- A dust bin in a cleaning robot has an inlet in its front wall. When the fan stops, or the bin is carried to be emptied, dust must not fall out. Design what closes it.
- Inlet: 91 mm wide and 13.3 mm high, corners 2.5 mm. Datum is its middle, on the wall's flat inner face.
- Air enters through the inlet into the bin whenever the fan runs, and must open the way by itself, to about 60°.
- Free wall: 14 mm above the datum, 20 mm below it, 60 mm to either side. Nothing stands within 25 mm behind the wall.
- Fine dust, hair, grit, now and then damp. The bin may be rinsed.
- Required each year: 60,000.

Only the air may open it, so it has to be light and needs no spring or pin. A flap of 0.5 mm EPDM sheet does this: it bends along its own top edge, and the rubber stands damp and rinsing. It is a flat outline, cut on a steel-rule die.

It measures 97 by 21.5 mm. That covers 3 mm of wall at each side of the inlet and about 2 mm below it, where it seals. The top 4.5 mm is glued to the wall and ends 1.5 mm above the inlet, so the glue stays clear of the bend.

The free part is 17 mm high and weighs about 1 g. To hold it at 60° against its weight the air needs roughly 0.0097 N × 0.87 / 0.00165 m² = 5 Pa. Bending the rubber so far takes much more: with 3 MPa for a soft grade, 3 MPa × (0.5 mm)³ × 1.05 / (2 × (17 mm)³) = 40 Pa. The fan of a cleaning robot draws several hundred Pa on a shut inlet, so the air does open the flap. Once it is open only the stream holds it up, and 45 Pa is the dynamic pressure of about 9 m/s. Whether it stands at 60° or lower must be tried at the fan's working flow; if it hangs too low, 0.3 mm sheet needs only about 12 Pa. Its corners have the inlet's 2.5 mm radius. A hair caught under the lower edge will leave a small gap; the soft sheet closes round most of it.

CAD program (CadQuery, mm):

```python
"""Inlet flap. The origin is the middle of its top edge, on the wall's inner face and 12.65 above the inlet's middle; y points up and z into the bin."""

import cadquery as cq

FLAP = (97, 21.5, 0.5)
PORT_R = 2.5

width, height, thick = FLAP
result = (
    cq.Workplane("XY")
    .box(width, height, thick, centered=(True, True, False))
    .edges("|Z")
    .fillet(PORT_R)
    .translate((0, -height / 2, 0))
)
```
